- Presses a quartz cuvette, 12.5 mm square and 45 mm high, against the left wall of its 12.7 mm pocket, so that it always stands alike in a photometer's beam.
- Datum: middle of the pocket's mouth on the holder's top; x right, z up.
- The cuvette's right face, a clear window, lies at x = 6.15 mm; its foot at z = -35 mm.
- The holder's top is flat from x = 8.3 to 14 mm and 20 mm wide, with M2 threads at x = 11.3, y = ±3.5 mm.
- A groove beside the pocket reaches x = 8.3 mm; it is 10.5 mm wide and 16 mm deep.
- The beam crosses at z = -20 mm; keep 5 mm above it free.
- Sliding the cuvette in or out takes at most 3 N; assume friction of 0.3.
- Nothing, screw heads included, rises over 2 mm above the holder.
- Wiped with 70% ethanol.
- 2,000 a year.

Friction acts on two faces of the cuvette, so a push of 2.5 N costs 2 x 0.3 x 2.5 = 1.5 N to slide, half of what is allowed.

The leg is 6 mm wide, 0.3 mm thick and 11.7 mm long to its knee. Its rate is 3 x 190,000 x 0.0135 / 11.7³ = 4.8 N/mm, so it is formed about 0.5 mm further in than it sits. The stress is 2.5 x 11.7 / 0.09 = 325 MPa, which hard 301 strip carries and ethanol does not rust.

The strip is laser-cut and formed over a mandrel. Inside radii of 1.2 mm, four thicknesses, keep the hard strip from cracking. The corner of the upper bend stands at x = 7.0 mm, so the bend starts at x = 8.27 mm, just past the holder's edge at x = 8.3 mm, and the flange lies flat over the whole of the holder's top. With the corner at x = 7.8 mm the bend would start at x = 9.0 mm and cut 0.2 mm into that edge.

The leg slopes inwards to guide the cuvette. Below the knee it turns back, so a round bend touches the window and not the strip's cut end. It ends 5.4 mm above the beam's axis. The flange widens to 13 mm for two screws, which stop it turning; with M2 heads it stands 1.9 mm high.

The part in build123d (millimetres):

```python
"""Leaf spring. Presses the cuvette on the pocket's left wall, above the beam.

Drawn as it sits against the cuvette; it is formed with its knee about 0.5 mm further in."""

from build123d import *

UP = (Align.CENTER, Align.CENTER, Align.MIN)
CUT = Mode.SUBTRACT
CUVETTE = 12.5
POCKET = 12.7
HOLDER_RIGHT = 14
LEAF_T, LEAF_W, LEAF_R, LEAF_FLANGE, LEAF_SCREWS = 0.3, 6, 1.2, 13, [(11.3, -3.5), (11.3, 3.5)]


def block(x0, x1, y0, y1, z0, z1, mode=Mode.ADD):
    with Locations(((x0 + x1) / 2, (y0 + y1) / 2, z0)):
        Box(x1 - x0, y1 - y0, z1 - z0, align=UP, mode=mode)


def rod(d, z0, z1, at=((0, 0),), mode=Mode.ADD):
    with Locations(*at), Locations((0, 0, z0)):
        Cylinder(d / 2, z1 - z0, align=UP, mode=mode)


def bore(d, z0, z1, at=((0, 0),)):
    rod(d, z0, z1, at, CUT)


def bent(plane, points, t, width, r=None):
    """A strip of sheet along its middle line, with an inside radius of r, or of one thickness if none is given."""
    with BuildPart() as strip:
        with BuildSketch(plane):
            with BuildLine():
                FilletPolyline(*points, radius=(r or t) + t / 2)
            trace(line_width=t)
        extrude(amount=width / 2, both=True)
    return strip.part


knee = CUVETTE - POCKET / 2 + LEAF_T / 2 - 0.02  # the bend's rounding takes back the 0.02
with BuildPart() as leaf:
    # the upper bend starts just past the holder's edge at x = 8.3
    add(bent(Plane.XZ, [(HOLDER_RIGHT, LEAF_T / 2), (7.0, LEAF_T / 2), (knee, -11.5), (knee + 1.2, -14.5)], LEAF_T, LEAF_W, LEAF_R))
    block(9.3, HOLDER_RIGHT, -LEAF_FLANGE / 2, LEAF_FLANGE / 2, 0, LEAF_T)
    bore(2.2, 0, LEAF_T, LEAF_SCREWS)

result = leaf.part
```
